Solder pins on the underside of a servo's control board hang above the bare floor of a metal lid. If the board is pushed down or grit gets in, a pin could short the 8.4 V supply to the case. This part prevents that.

The floor is flat, 35.6 × 15.6 mm, with its corners cut off at |x|+|y| = 20.2 mm from the centre and rounded to 3.1 mm. Upright walls surround it. The lowest pins end 0.9 mm above the floor, and all pins stand at least 1 mm from the walls. The part must stay put under vibration, also while the lid is handled before assembly, at up to about 80 °C. Quantity: 7,000 a year.

Only 0.9 mm is free, so a film suits better than a moulded tray. PET 0.2 mm thick insulates far more than 8.4 V, resists a blunt pin and leaves 0.7 mm of air.

It is self-adhesive and stuck to the floor, so it cannot creep up against the pins or fall out of an open lid. The outline is the floor's own, drawn in by 0.3 mm all round to 35.0 × 15.0 mm. The film then lies flat without climbing the walls, even if it is laid slightly off centre. No pin can reach the narrow bare strip, since the pins stand well inside it.

A steel-rule die cuts it from the roll. The shape has no holes and only rounded corners.

The part in build123d (millimetres):

```python
"""Insulator."""

import math
from build123d import *

TRAY_W = 15.6
TRAY_END = 17.8
TRAY_CUT = 20.2
TRAY_R = 3.1
INSULATOR_T, INSULATOR_PLAY = 0.2, 0.3


def octagon(end, width, cut, radius, inset=0.0):
    """A rectangle whose corners are cut off at x + y = cut and rounded."""
    x, y, cut = end - inset, width / 2 - inset, cut - inset * math.sqrt(2)
    half = [(x, x - cut), (x, cut - x), (cut - y, y), (y - cut, y)]
    with BuildSketch() as outline:
        Polygon(*half, *[(-u, -v) for u, v in half], align=None)
        fillet(outline.vertices(), radius - inset)
    return outline.sketch


def tray_outline(inset=0.0):
    return octagon(TRAY_END, TRAY_W, TRAY_CUT, TRAY_R, inset)


outline = tray_outline(INSULATOR_PLAY)
with BuildPart() as insulator:
    extrude(outline, INSULATOR_T)

result = insulator.part
```
